Two uprights carry the rear deck of a mobile welding cart and hold its removable rear panel.

- The post stands on a lower cross beam and reaches the underside of an upper one, 551 mm higher. Both beams are 40 mm wide, and the post is welded between them.
- Its rear face lies flush with the beams' rear faces, so that the flat panel rests on all three.
- M6 screws hold the panel on the post's centre line, 36, 266 and 496 mm above the lower beam. They are driven from outside; nobody can reach behind the post.
- Load: 1 kN downward, including bumps in transport.
- Indoor workshop, painted with the frame.
- 400 a year.

The load hardly matters: 1 kN on about 400 mm² at a screw hole is 2.5 N/mm². Fit and fastening decide the post. A 40 x 40 x 3 square tube in S235 matches the beams' width, so its faces come flush and weld without packing.

It is sawn square to 551 mm. The panel screws need threads that work from one side only, and a 3 mm wall holds just three turns of M6. Rivet nuts give a longer thread, so three 9 mm holes are drilled through the rear wall alone. Each has a shallow 10 mm countersink, 0.5 mm deep, that takes the nut's thin head and lets the panel lie flat.

The model, in CadQuery:

```python
"""Rear post, lying along x: its foot is at -x, its rear face looks toward +z, and the origin is at the middle of its length."""

import cadquery as cq

UNDERSIDE = 160
REAR_DECK = 798
DECK_T = 3
FLOOR_T = 4
FLOOR_TOP = UNDERSIDE + FLOOR_T
TUBE = 40
TUBE_WALL = 3
RIVET_NUT_D, RIVET_NUT_HEAD = 9, 0.5
POST_FOOT = FLOOR_TOP + TUBE
REAR_POST_L = REAR_DECK - DECK_T - TUBE - POST_FOOT
REAR_SCREWS = (80, 310, 540)

length = REAR_POST_L
side = TUBE
wall = TUBE_WALL
holes = [UNDERSIDE + z - POST_FOOT - REAR_POST_L / 2 for z in REAR_SCREWS]
d = RIVET_NUT_D
sunk = RIVET_NUT_HEAD

inside = (
    cq.Workplane("XY")
    .box(length, side - 2 * wall, side - 2 * wall)
    .edges("|X")
    .fillet(0.5 * wall)
)

tube = (
    cq.Workplane("XY")
    .box(length, side, side)
    .edges("|X")
    .fillet(1.5 * wall)
    .cut(inside)
    .faces(">Z")
    .workplane(origin=(0, 0, 0))
    .pushPoints([(x, 0) for x in holes])
    .cskHole(d, d + 2 * sunk, 90, depth=wall + 0.1)
)

result = tube
```
